A computer's heat foot passes through the floor of a plastic housing and rests on a metal plate outside. This seal keeps water from creeping in between housing and plate.

- The housing's underside has a square recess, 2 mm deep, from 51.4 to 62.6 mm across, with rounded corners of 3.2 and 8.8 mm radius.
- The plate below is flat and closes on the housing's underside.
- Four screws draw them together, 55 mm to each side and 28 mm fore and aft of the centre. The floor between them is plastic and must not be bowed.
- The heat foot must still touch the plate, so the seal may not hold the joint open.
- Spray, short immersion, a plate at up to 65 °C.
- Ten a year.

The seal has to fill a 2 mm recess firmly, yet push so little that the joint still closes. Closed-cell EPDM sponge does both, and it stands the plate's heat.

It is cut by laser from 3 mm sheet as one closed square, so there is no butt joint to leak. Shut, it is squeezed to 2 mm, a third of its height, and somewhat less where the floor gives.

The band is 5 mm wide, 62 mm outside and 52 mm inside. That leaves 0.3 mm on each side in the recess, so it drops in without stretching and has room to spread. The corners follow the recess at 8.5 and 3.5 mm radius, which keeps the band's width even all round.

CAD program (build123d, mm):

```python
"""Floor gasket."""

from build123d import *

FLOOR_SEAL = 57
FLOOR_SEAL_W = 5
SPONGE_T = 3
UP = (0, 0, 1)


def rounded(length, width, corner, z=0, at=(0, 0)):
    with BuildSketch(Plane.XY.offset(z)) as face:
        with Locations(at):
            RectangleRounded(length, width, corner)
    return face.sketch


def floor_seal(width):
    """A band of that width round the heat foot's opening in the housing's floor."""
    return rounded(FLOOR_SEAL + width, FLOOR_SEAL + width, 6 + width / 2) - rounded(FLOOR_SEAL - width, FLOOR_SEAL - width, 6 - width / 2)


with BuildPart() as part:
    extrude(floor_seal(FLOOR_SEAL_W), SPONGE_T, dir=UP)

result = part.part
```
